Motor leads pass under a robot's shoulder motor, where a knock from below or a tug could drive them against it. A guard is needed between the leads and the motor.

Datum: midway between two M5 threads on a vertical machined pad, out being away from the pad.

- The threads are at 11 mm to either side.
- The pad reaches 25 mm to one side and 23 to the other, 18 mm up and 16 down.
- The motor's flat underside is 8 mm above the datum and runs outward from the pad.
- Leads of up to 10 mm cross below, their tops 17 mm under the datum.
- The motor's plug hangs down from 108 mm out.
- It should bear 100 N at its outer end.
- Spatter and dust; 400 a year.

There are only 25 mm between the motor and the leads, so the guard has to be a thin shelf with a short upright leg. One bend in 4 mm steel does it. The leg's top is 7 mm above the screws, 1 mm under the motor. The shelf's underside is 15.7 mm below them, just clear of the leads.

The shelf is 38 mm wide and reaches 104 mm out, 4 mm short of the plug. With 100 N at its end the bend sees about 10 N m. The section modulus is 38 × 4² / 6 = 101 mm³, so the stress is near 100 MPa, which S235 carries. At 3 mm it would be near 180 and noticeably springy.

The screw holes lie only 5 mm from the start of the bend and would be pulled oval, so they are drilled after bending. The shelf also has four 5 mm holes.

The model, in OpenSCAD:

```openscad
// Plug bracket. The datum midway between the threads lies at (201, -372, 0); z points out from the pad and y points down.

$fn = 96;
eps = 0.01;

CLEAR_5 = 5.5;
PLUG_BRACKET_T = 4;
PLUG_BRACKET_SCREWS = [[190, 372], [212, 372]];
K_FACTOR = 0.38;

x0 = PLUG_BRACKET_SCREWS[0][0];
x1 = PLUG_BRACKET_SCREWS[1][0];
z = PLUG_BRACKET_SCREWS[0][1];
left = x0 - 8;
right = x1 + 8;
corner = 4;
bend_radius = PLUG_BRACKET_T;
outer_radius = bend_radius + PLUG_BRACKET_T;

function allowance(t, radius, angle = 90) = angle * PI / 180 * (radius + K_FACTOR * t);

zone = allowance(PLUG_BRACKET_T, bend_radius);
front = -z - 7;
bend_start = -z + 12 - zone / 2;
back = bend_start + outer_radius;

// The height on the flange of a point that lies v beyond the screws in the flat sheet.
function height(v) = v - 12 - zone / 2 + outer_radius;

top = height(112);

function arc(r, from, to, steps = 24) =
    [for (i = [0:steps])
        let (a = from + (to - from) * i / steps)
        [bend_start + r * cos(a), outer_radius + r * sin(a)]];

// A strip as wide as the bracket, with its far corners rounded.
module strip(length) {
    hull() {
        translate([left, -eps]) square([right - left, 1]);
        for (x = [left + corner, right - corner])
            translate([x, length - corner]) circle(corner);
    }
}

// The bent sheet, seen along x.
module bent_profile() {
    polygon(concat(
        [[front - 1, 0]],
        arc(outer_radius, -90, 0),
        [[back, top + 1], [back - PLUG_BRACKET_T, top + 1]],
        arc(bend_radius, 0, -90),
        [[front - 1, PLUG_BRACKET_T]]
    ));
}

module web_outline() {
    difference() {
        translate([0, back]) mirror([0, 1]) strip(back - front);
        for (x = [x0, x1])
            translate([x, -z]) circle(d = CLEAR_5);
    }
}

module flange_outline() {
    difference() {
        strip(top);
        for (u = [-8, 8], v = [60, 100])
            translate([(x0 + x1) / 2 + u, height(v)]) circle(d = 5);
    }
}

// Guards the leads under the shoulder motor.
module plug_bracket() {
    intersection() {
        translate([left - 1, 0, 0])
            rotate([90, 0, 90])
                linear_extrude(right - left + 2) bent_profile();
        translate([0, 0, -1])
            linear_extrude(top + 2) web_outline();
        translate([0, back + 1, 0])
            rotate([90, 0, 0])
                linear_extrude(back - front + 2) flange_outline();
    }
}

plug_bracket();
```
